This slide carries a microscope's plate drive front to back on one ball-guide block. The datum is the centre of the block's vertical face: x outward, y rearward, z up. The block has four M3 holes at y ±13, z ±7.5. A vertical 7.95 mm shaft turns at x 8, y 72; its pinion, 12.5 mm across, spans z 10.5 to 17.8 and meets a fixed rack whose teeth reach x 2.75 between z 11.5 and 17.5. A tube with an M12 x 1 end hangs below, round the shaft. A brake plate lies at z 20, on M2.5 screws at x 14, y 61.5 and 82.5. A bracket bolts to a rear face at y 107, with M4 screws at x 12, z 14 and −6, and 3 mm pins at x 7.5 and 16.5, z 4; the pins' holes are reamed through bracket and slide together, once the bracket is set at assembly. The bracket loads that face with about 10 N. Ethanol is used nearby; 1,000 a year.

One bar has to hold guide, shaft and bracket in line, so I mill it from flat aluminium 6061-T6: 20 x 32 x 185 mm. The bracket's moment is 10 × 107 = 1,070 N mm, under 1 MPa in that section. Stiffness and room for the holes set the size.

A rebate along the upper inner edge reaches x 3.75, which clears the rack's teeth by 1 mm. The pinion sits in a 14 mm pocket from above that opens into this rebate, so it can reach the rack. Below it, an 8 mm bore 8.5 mm long bears the shaft, and a 12 mm counterbore takes the tube's thread. Beside that thread 2 mm of wall remains; the thinnest place is the 1.3 mm between the upper guide screws' holes and the rebate.

The guide screws sit 12.5 mm deep in counterbores, so short M3 x 10 screws reach the block. All features lie on three sides and the rear end. The bar is anodised.

The part in CadQuery (millimetres):

```python
"""Y slide. The datum, the centre of the guide block's face, lies at x 118, y 0, z -22 here; the axes point the same ways."""

import cadquery as cq

PIN_HOLE = 2.97  # grips a 3 mm pin; drilled and reamed with the bracket at assembly, not milled beforehand
KNOB_X = 126
KNOB_Y = 72
Y_RAIL_X = 108
Y_RAIL_Z = -22
BLOCK_HOLES = [(x, y) for x in (-13, 13) for y in (-7.5, 7.5)]
GUIDE_H = 10
BRACKET_Y, BRACKET_SCREWS, BRACKET_PINS = 107, [(80, 16), (130, 16), (130, -8), (130, -28)], [(92, 16), (118, 16), (125.5, -18), (134.5, -18)]
Y_LOW = -34
BRAKE_SCREWS = [(6, 10.5), (6, -10.5)]
RACK_M = 0.5
PINION_Z = 23
PINION_R = RACK_M * PINION_Z / 2


def block(x0, x1, y0, y1, z0, z1):
    return cq.Workplane("XY", origin=(x0, y0, z0)).box(x1 - x0, y1 - y0, z1 - z0, centered=False)


top = cq.Workplane("XY", origin=(KNOB_X, KNOB_Y, -2))
bottom = cq.Workplane("YX", origin=(KNOB_X, KNOB_Y, Y_LOW))
right = cq.Workplane("YZ", origin=(138, 0, Y_RAIL_Z))
rear = cq.Workplane("ZX", origin=(0, BRACKET_Y, 0))  # local x is z, local y is x

result = (
    block(Y_RAIL_X + GUIDE_H, 138, -78, BRACKET_Y, Y_LOW, -2)
    .cut(block(110, KNOB_X - PINION_R + 1.5, -80, 110, -11.5, 0))
    .copyWorkplane(top)
    .pushPoints([(0, 0)])
    .hole(14, 9.5)
    .copyWorkplane(bottom)
    .pushPoints([(0, 0)])
    .cboreHole(8, 12, 14, 23)
    .copyWorkplane(right)
    .pushPoints(BLOCK_HOLES)
    .cboreHole(3.4, 6, 12.5, 20)
    .copyWorkplane(top)
    .pushPoints(BRAKE_SCREWS)
    .hole(2.5, 12)
    .copyWorkplane(rear)
    .pushPoints([(z, x) for x, z in BRACKET_SCREWS[2:]])
    .hole(4, 12)
    .copyWorkplane(rear)
    .pushPoints([(z, x) for x, z in BRACKET_PINS[2:]])
    .hole(PIN_HOLE, 7)
)
```
